Wires wound into a motor's stator slots must not creep out into the air gap. Please design the piece that closes each slot on the bore side and insulates the wires there.

Radii are from the motor's axis. The slot's mouth is 2.6 mm wide and opens at radius 53.5 into a room 6.6 mm wide. From there the sides spread by 5° each. A 0.25 mm liner covers both sides and the far end but leaves the mouth side open. The core is 240 mm long and the liner stands out 3 mm at each end.

The slot holds 72 wires of 1.12 mm, which press toward the mouth until they are impregnated. The piece goes in endwise together with the coil. Voltage is 300 V; the winding runs at about 110 °C, and up to 135 °C at top speed. We use 72,000 a year.

A flat strip would close the mouth but leave a bare path to the core at each edge. This wedge is a U instead. Its round back reaches the mouth at radius 53.5, and its legs run inside the liner to radius 59.8, lapping it by about 3 mm.

It is a class F laminate of PET film between aramid papers, 0.35 mm thick, cut on a steel-rule die and formed hot. That is thicker than the liner because it has to bridge the 2.6 mm mouth on its own and be pushed in endwise. The back's outer radius of 3.3 mm fills the lined slot from side to side, so the wedge can't tip.

At 246 mm it is as long as the liner and covers the wires where they leave the core.

PET film is usually good for about 130 °C in lasting use. The 135 °C at top speed is 5 °C above that, so the wedge is made of the laminate, which is good for 155 °C and leaves 20 °C in hand. The liner is PET film and gets as hot, so its designer is asked for the same laminate, 0.25 mm thick. The winding's heat run must still confirm the 135 °C; it can't show the laminate's life.

The part in build123d (millimetres):

```python
"""Slot wedge, of class F laminate: PET film between aramid papers."""

import math
from build123d import *

STACK_L = 240
SLOTS = 36
SLOT_PITCH = 360 / SLOTS
SLOT_START = 53.5
SLOT_END_AT = 71
SLOT_END_R = 4.8
FLANK = math.radians(SLOT_PITCH / 2)
LINER_T, WEDGE_T, WEDGE_LAP, CUFF = 0.25, 0.35, 3, 3  # the wedge is a U whose legs lap the liner's on the inside
WEDGE_R = (SLOT_END_R - LINER_T - (SLOT_END_AT - SLOT_START) * math.sin(FLANK)) / (1 - math.sin(FLANK))
WEDGE_AT = SLOT_START + WEDGE_R


def slot_room(inset, start=None):
    """A slot along +x between parallel teeth, less inset all round, from the radius start outward, or from the wedge's round nose."""
    r = SLOT_END_R - inset
    nose = r - (SLOT_END_AT - WEDGE_AT) * math.sin(FLANK)
    x, y = SLOT_END_AT - r * math.sin(FLANK), r * math.cos(FLANK)
    near = start or WEDGE_AT - nose * math.sin(FLANK)
    narrow = y - (x - near) * math.tan(FLANK)
    with BuildSketch() as room:
        with BuildLine():
            Polyline((x, y), (near, narrow))
            Polyline((near, -narrow), (x, -y))
            ThreePointArc((x, -y), (SLOT_END_AT + r, 0), (x, y))
            if start:
                Line((near, narrow), (near, -narrow))
            else:
                ThreePointArc((near, narrow), (WEDGE_AT - nose, 0), (near, -narrow))
        make_face()
    return room.sketch


with BuildPart() as wedge:
    with BuildSketch():
        add(slot_room(LINER_T))
        add(slot_room(LINER_T + WEDGE_T), mode=Mode.SUBTRACT)
        Rectangle(2 * (WEDGE_AT + WEDGE_LAP), 4 * SLOT_END_R, mode=Mode.INTERSECT)
    extrude(amount=STACK_L + 2 * CUFF)

result = wedge.part
```
